A rubber wiper at the end of a miniature carriage needs a stiff plate bonded into its back, to keep it flat on the plastic cap behind. Measured from the middle plane and down from the carriage's mounting face, two M2 screws pass 7.8 mm out at depth 3.6. Their 3.5 mm heads bear on the plate with 250 N each, over 2.2 mm holes in the cap. The screws also centre the wiper on the rail, which is 12 mm wide with its top at depth 5 and 0.5 mm chamfers on its top edges. The rubber's outline is 26.4 mm wide, from depth 0.8 to 9.8, with corners of 1.5 mm radius at depth 0.8 and 0.7 mm at depth 9.8, and must cover the plate's outer edge. Around the rail, the rubber's opening starts 0.5 mm off the rail. A grease syringe needs a hole of at least 1.5 mm on the middle line at depth 2.5. The plate also shuts in the ends of two wires, which lie in the cap at depth 7.5, up to 11 mm out. Make 400,000 a year.

Screw heads bearing straight on the plastic would press it with 250 N / 5.8 mm² = 43 MPa. A 0.3 mm steel plate spreads the force at 45 degrees over about 9.4 mm², or 27 MPa. I blank it from DC01 strip, phosphate it and coat it with a bonding agent, so that the rubber bonds.

The shape is a flat U. Its outer edge stays 0.3 mm inside the rubber's outline, and its window clears the rail's sides and top by 0.8 mm, so steel never reaches the rail. The legs are 6.1 mm wide and cover the wire ends.

The window's corners have a 1.6 mm radius. A sharp corner would leave only 0.12 mm of steel beside the screw hole; the radius leaves 0.76 mm. The screw holes are 2.1 mm, just 0.05 mm clear all round, to centre the wiper. The grease hole is 1.6 mm and keeps 0.6 mm of steel to the edge.

The part in CadQuery (millimetres):

```python
"""Seal carrier. z is the depth below the carriage's mounting face, so the part is drawn upside down."""

import cadquery as cq

RAIL_W, RAIL_H, RAIL_FOOT = 12, 8, 13
RAIL_TOP = RAIL_FOOT - RAIL_H
SCREW_Y, SCREW_Z = 7.8, 3.6
CAP_W = 26.4
CAP_Z0 = 0.8
CAP_Z1 = 9.8
CAP_LOW_R = 1.5
GREASE_Z = 2.5
CARRIER_T, CARRIER_RIM, CARRIER_GAP = 0.3, 0.3, 0.8  # rim of rubber round it; gap to the rail
CARRIER_R, CARRIER_WINDOW_R, CARRIER_PORT = 0.4, 1.6, 1.6
CARRIER_HOLE = 2.1  # close, so that the screws centre the lip on the rail
SIDES = (1, -1)
SCREWS = [(side * SCREW_Y, SCREW_Z) for side in SIDES]


def mirrored(half):
    """The corners of a symmetric outline, from those of its right half."""
    return half + [(-y, *rest) for y, *rest in reversed(half)]


def carrier_corners():
    """y, z and radius of each corner."""
    outside, inside, top = CAP_W / 2 - CARRIER_RIM, RAIL_W / 2 + CARRIER_GAP, CAP_Z1 - CARRIER_RIM
    return mirrored([(outside, CAP_Z0 + CARRIER_RIM, CAP_LOW_R - CARRIER_RIM), (outside, top, CARRIER_R),
                     (inside, top, CARRIER_R), (inside, RAIL_TOP - CARRIER_GAP, CARRIER_WINDOW_R)])


carrier = (
    cq.Workplane("YZ")
    .polyline([(y, z) for y, z, _ in carrier_corners()])
    .close()
    .extrude(CARRIER_T)
)
for y, z, radius in carrier_corners():
    carrier = carrier.edges(cq.selectors.NearestToPointSelector((CARRIER_T / 2, y, z))).fillet(radius)

screw_holes = cq.Workplane("YZ").pushPoints(SCREWS).circle(CARRIER_HOLE / 2).extrude(CARRIER_T)
grease_port = cq.Workplane("YZ").center(0, GREASE_Z).circle(CARRIER_PORT / 2).extrude(CARRIER_T)

result = carrier.cut(screw_holes).cut(grease_port)
```
